- Ties a thigh frame to a strut, so that the two turn together as a knee bends.
- Datum: the strut pivot's seat. x runs to the thigh pivot, at x = 110 mm. The thigh pivot's seat is 18 mm further outboard.
- A flanged plastic bush presses into each end: 11.06 mm across, 3 mm long, with a 19 mm flange on the outboard face.
- At full extension: a knee drum of 42 mm diameter is centred at x = 16, 35 mm above the line of pivots, across the link's whole width. A knob of 39 mm is centred at x = 69, 50 mm below the line, from 16 to 28 mm outboard.
- Tightest position, 5° further, on the knee's stop pins: the drum is centred at x = 15, 30 mm above the line, and the knob at x = 69, 49 mm below it.
- Load: 150 N along the line of pivots, either way.
- Wiped with disinfectant. 300 a year.

I cut it from 3 mm S355, to suit the bushes, 20 mm wide with 11 mm holes reamed for the press fit. Powder coat covers the rest.

Two square bends make the 18 mm step. It stands 20 mm from the strut pivot, which leaves a flat seat for the 19 mm flange. If the step took the whole offset as bending, 150 × 18 = 2,700 N mm on a section of 30 mm³ would give 90 MPa.

A straight bar would pass the drum with about 4 mm to spare at full extension, but would run about 1 mm into it before the knee met its stop pins. I let the link leave the strut pivot 22° below the line of pivots, straight for 32 mm, and then curve up to the thigh pivot at an 80 mm radius. That gives 7 mm at the drum at full extension, and 2.4 mm on the stop pins. The price is at the knob, where about 3 mm is left, and 2.3 mm on the stop pins. The bow adds only some 13 MPa, because the sheet is loaded on edge there.

The part in FreeCAD (millimetres):

```python
"""Far link.

The origin is on the strut pivot's axis, in the middle of the sheet, so the brief's seat is at y = -1.5. y points outboard.
The link starts out along -x, which puts the thigh pivot at x = -102, z = 41.
"""

import math
import FreeCAD as App
import Part
from FreeCAD import Vector

CALF_Y, STRUT_Y = 148, 130  # planes of the thigh frame's tube and of the strut, from the machine's middle; the link steps by the difference
LINK_SPAN = 110
LINK_T, LINK_W, LINK_STRAIGHT, LINK_R, LINK_JOGGLE_AT, LINK_HOLE = 3, 20, 32, 80, 20, 11


def sin(angle):
    return math.sin(math.radians(angle))


def cos(angle):
    return math.cos(math.radians(angle))


def way(angle):
    return Vector(cos(angle), 0, sin(angle))


def upright_edges(shape, points):
    """The edges along z that stand on the given points of the section."""
    return [
        e for e in shape.Edges
        if any(all(math.hypot(v.X - x, v.Y - y) < 1e-4 for v in e.Vertexes) for x, y in points)
    ]


LINK_HUB = math.hypot(LINK_STRAIGHT, LINK_R)
LINK_SWEEP = math.degrees(math.acos((LINK_HUB ** 2 + LINK_R ** 2 - LINK_SPAN ** 2) / (2 * LINK_HUB * LINK_R)) - math.atan2(LINK_STRAIGHT, LINK_R))


def link_arc(radius):
    """Start, middle and end of an arc about the centre of the link's bow."""
    return [Vector(-LINK_STRAIGHT, 0, LINK_R) + way(-90 - LINK_SWEEP * f) * radius for f in (0, 0.5, 1)]


LINK_ARC = link_arc(LINK_R)

# Joggled sheet, bent to an inner radius of its thickness
joggle = CALF_Y - STRUT_Y
t = LINK_T / 2
near, far = -LINK_JOGGLE_AT + t, -LINK_JOGGLE_AT - t
tail = -LINK_SPAN - LINK_W
section = [
    (LINK_W, -t), (far, -t), (far, joggle - t), (tail, joggle - t),
    (tail, joggle + t), (near, joggle + t), (near, t), (LINK_W, t),
]
corners = [Vector(x, y, -LINK_W) for x, y in section]
sheet = Part.Face(Part.makePolygon(corners + corners[:1])).extrude(Vector(0, 0, LINK_W + LINK_R))
sheet = sheet.makeFillet(2 * LINK_T, upright_edges(sheet, [(far, -t), (near, joggle + t)]))
sheet = sheet.makeFillet(LINK_T, upright_edges(sheet, [(far, joggle - t), (near, t)]))

# Outline of the link, seen along y
h = LINK_W / 2
lower, upper = link_arc(LINK_R + h), link_arc(LINK_R - h)
tip = LINK_ARC[2] + way(-180 - LINK_SWEEP) * h
outline = Part.Wire([
    Part.LineSegment(Vector(0, 0, -h), lower[0]).toShape(),
    Part.Arc(*lower).toShape(),
    Part.Arc(lower[2], tip, upper[2]).toShape(),
    Part.Arc(*reversed(upper)).toShape(),
    Part.LineSegment(upper[0], Vector(0, 0, h)).toShape(),
    Part.Arc(Vector(0, 0, h), Vector(h, 0, 0), Vector(0, 0, -h)).toShape(),
])
outline.translate(Vector(0, -2 * LINK_W, 0))
link = sheet.common(Part.Face(outline).extrude(Vector(0, 4 * LINK_W, 0)))

for point in (Vector(0, 0, 0), LINK_ARC[2]):
    link = link.cut(Part.makeCylinder(LINK_HOLE / 2, 4 * LINK_W, point - Vector(0, 2 * LINK_W, 0), Vector(0, 1, 0)))

result = link
Part.show(result)
```
